- A servo motor turns a robot's swivel axis through this first gear.
- Mating gear: module 3, 96 teeth, 26 mm wide, on a parallel axis 180 mm away. Its teeth lie 52 to 78 mm below the motor's mounting face.
- Motor shaft: 35 mm, with a 10 × 8 key. Its shoulder is 7 mm below the mounting face and its end 70 mm below, with an M10 thread.
- The motor must come out with this gear on it, through a 90 mm bore.
- Torque: 100 N m at the motor's peak. Speed: 3,360 rpm, reversing all day, in grease.
- Play in the mesh: about 0.3 mm.
- Needed: 400 a year.

The centre distance settles the teeth: 2 × 180 / 3 − 96 = 24. That makes a 4:1 step and a tip diameter of 78 mm, which passes the 90 mm bore.

The mesh lies well below the motor, so the teeth sit at the far end of a 56 mm hub. At 72 mm long, the gear reaches from the shaft's shoulder to 1 mm past the mating teeth. The face is 28 mm wide, which covers the 26 mm gear with 1 mm to spare on each side.

At 100 N m the tooth force is 100 / 0.036 = 2.8 kN, about 105 MPa at the root. At 12.7 m/s, wear matters more than strength. The blank is turned, broached and hobbed from 16MnCr5, then case-hardened, with bore and faces ground and flanks honed. Each tooth is thinned by 0.15 mm, half the play asked for.

CAD program (FreeCAD, mm):

```python
"""Swivel pinion. z = 0 is its toothed end, 79 below the motor's mounting face; z runs up toward the motor."""

import math
import FreeCAD as App
import Part
from FreeCAD import Vector

Z = Vector(0, 0, 1)
KEY = {35: (10, 8, 5)}  # DIN 6885, by shaft: width, height, depth in the shaft
EDGE = 0.5

# A spur gear: teeth from z = 0 to width, then a hub to length
MODULE, TEETH, WIDTH, BORE, HUB, LENGTH = 3, 24, 28, 35, 56, 72
BACKLASH = 0.05  # what a spur gear's teeth are thinned, in modules: a mesh has 0.3 of play at module 3. Their flanks are honed after hardening


def keyway_top(shaft):
    return shaft / 2 - KEY[shaft][2] + KEY[shaft][1] + 0.3


def hub_keyway(shaft, z0, z1):
    return Part.makeBox(keyway_top(shaft), KEY[shaft][0], z1 - z0, Vector(0, -KEY[shaft][0] / 2, z0))


def half_tooth(module, teeth, radius, backlash):
    """Half the angle that a 20 degree involute tooth takes up at this radius."""
    pitch, pressure = module * teeth / 2, math.radians(20)
    rolled = math.acos(min(pitch * math.cos(pressure) / radius, 1))
    return (math.pi * module / 2 - backlash) / (2 * pitch) + math.tan(pressure) - pressure - math.tan(rolled) + rolled


pitch = MODULE * TEETH / 2
root, tip, step = pitch - 1.25 * MODULE, pitch + MODULE, 2 * math.pi / TEETH


def point(r, side, k):
    """A point of tooth k at radius r. side: -1 or 1 on a flank, 0 on the tooth's centre line."""
    angle = k * step + side * half_tooth(MODULE, TEETH, r, BACKLASH * MODULE)
    return Vector(r * math.cos(angle), r * math.sin(angle), 0)


def flank(side, k):
    curve = Part.BSplineCurve()
    curve.interpolate([point(root + (tip - root) * i / 5, side, k) for i in range(6)])
    return curve.toShape()


edges = []
for k in range(TEETH):
    edges += [
        flank(-1, k),
        Part.Arc(point(tip, -1, k), point(tip, 0, k), point(tip, 1, k)).toShape(),
        flank(1, k),
        Part.LineSegment(point(root, 1, k), point(root, -1, k + 1)).toShape(),
    ]
wheel = Part.Face(Part.Wire(edges)).extrude(Z * WIDTH)

r = HUB / 2
wheel = wheel.multiFuse([
    Part.makeCylinder(r, LENGTH - EDGE - 1, Vector(0, 0, 1)),
    Part.makeCone(r, r - EDGE, EDGE, Vector(0, 0, LENGTH - EDGE)),
]).removeSplitter()

r = BORE / 2
for cutter in (
    Part.makeCylinder(r, LENGTH),
    Part.makeCone(r + EDGE, r, EDGE),
    Part.makeCone(r, r + EDGE, EDGE, Vector(0, 0, LENGTH - EDGE)),
    hub_keyway(BORE, 0, LENGTH),
):
    wheel = wheel.cut(cutter)

result = wheel.removeSplitter()
Part.show(result)
```
